A mobile robot's 6 kg battery lies on a drawer that slides into a sheet-metal tunnel. This part keeps the battery on the drawer.

Datum: drawer's top face, under the battery's centre; x along the battery.
- Battery: 270 (x) × 160 (y) × 85 high, on a 2 mm rubber mat. Its case must not be scratched or pressed at one point.
- Drawer: four M4 studs at x ±151, y ±16.
- Tunnel: inner walls at y ±86.5, roof at z 93. Nothing may rub as the drawer slides.
- Loads: 177 N upward (3 g in a van), and 59 N sideways or lengthwise if the robot is knocked over.
- Fitted and removed with a spanner.
- 150 a year.

Four studs beyond the battery's ends suggest a hat over its length. It is cut and bent from 2 mm aluminium 5052-H32, which needs no tool of its own at 150 a year.

- The strap is 60 mm wide. Its legs stand 1 mm clear of the battery's ends, and feet with 4.5 mm holes drop over the studs.
- Its underside lies at z 89, which leaves 2 mm for a 3 mm foam pad that spreads the pressure.
- Two arms bend down 1 mm outside the battery's long sides. At 59 N on a tip, 59 × 24 / 40 mm³ gives 35 MPa.
- The top ends at z 91, 2 mm under the tunnel. Under 177 N the long, thin top bows until it meets that roof, which then backs it.
- The arms' outer faces are at y ±83, so they clear the tunnel by 3.5 mm.
- Arms and legs pass the bare case at 1 mm as the strap goes on, and a sharp cut edge could scratch it. All edges are therefore deburred and rounded to about 0.5 mm with a brushing machine, while the blank is still flat. The program draws them square, as the blank is cut.

CAD program (CadQuery, mm):

```python
"""Battery strap. A hat over the battery's length, which presses it onto the drawer (HATCH below); two hooked arms hold it sideways."""

import cadquery as cq

SIDES = (1, -1)


def pairs(*points):
    """Each point, and its mirror image across x = 0."""
    return [(side * x, y) for x, y in points for side in SIDES]


def corners(x, y):
    return pairs((x, -y), (x, y))


CLEAR = {3: 3.4, 4: 4.5, 5: 5.5, 6: 6.6, 8: 9}
WALL = 3  # of all ABS shells
SHEET, SHEET_R = 2, 2  # aluminium brackets: thickness, inner bend radius
FOAM_GAP = 2
SKIRT_Z = 34
CHASSIS_Z = SKIRT_Z + WALL
CHASSIS_T = 4
FLOOR_Z = CHASSIS_Z + CHASSIS_T
BATTERY = (270, 160, 85)
BATTERY_PLAY = 1
PAD_T = 2
HATCH_T = 3
STRAP_W, STRAP_FOOT, STRAP_TAB, STRAP_HOLES = 60, 26, 24, corners(151, 16)
HATCH_TOP = FLOOR_Z + HATCH_T
BATTERY_TOP = HATCH_TOP + PAD_T + BATTERY[2]
STRAP_Z = BATTERY_TOP + FOAM_GAP


def strip(plane, half):
    """A strip of sheet with square bends, from the right half of its outline."""
    outline = half + [(-x, z) for x, z in reversed(half)]
    return cq.Workplane(plane).polyline(outline).close().extrude(STRAP_W / 2, both=True)


def bend(body, r, *points):
    """Round the edges centred on each point and on its opposite across the z axis."""
    places = [cq.Vector(side * x, side * y, z) for x, y, z in points for side in SIDES]
    return body.edges().filter(
        lambda e: any((e.Center() - place).Length < 0.01 for place in places)
    ).fillet(r)


# Inner and outer faces of the sheet
leg, hook = (s / 2 + BATTERY_PLAY for s in BATTERY[:2])
leg_out, hook_out = leg + SHEET, hook + SHEET
under = STRAP_Z - HATCH_TOP
top = under + SHEET
foot_end = leg + SHEET / 2 + STRAP_FOOT
tab_end = under + SHEET / 2 - STRAP_TAB

# Edges are drawn square, as cut; all are deburred and rounded to about 0.5 before bending, to spare the battery's case
hat = strip("XZ", [
    (leg_out, top), (leg_out, SHEET), (foot_end, SHEET),
    (foot_end, 0), (leg, 0), (leg, under),
])
hat = bend(hat, SHEET_R, (leg, 0, under), (leg_out, 0, SHEET))
hat = bend(hat, SHEET_R + SHEET, (leg_out, 0, top), (leg, 0, 0))

arms = strip("YZ", [(hook_out, top), (hook_out, tab_end), (hook, tab_end), (hook, under)])
arms = bend(arms, SHEET_R, (0, hook, under))
arms = bend(arms, SHEET_R + SHEET, (0, hook_out, top))

holes = cq.Workplane("XY").pushPoints(STRAP_HOLES).circle(CLEAR[4] / 2).extrude(SHEET)

result = hat.union(arms).cut(holes)
```
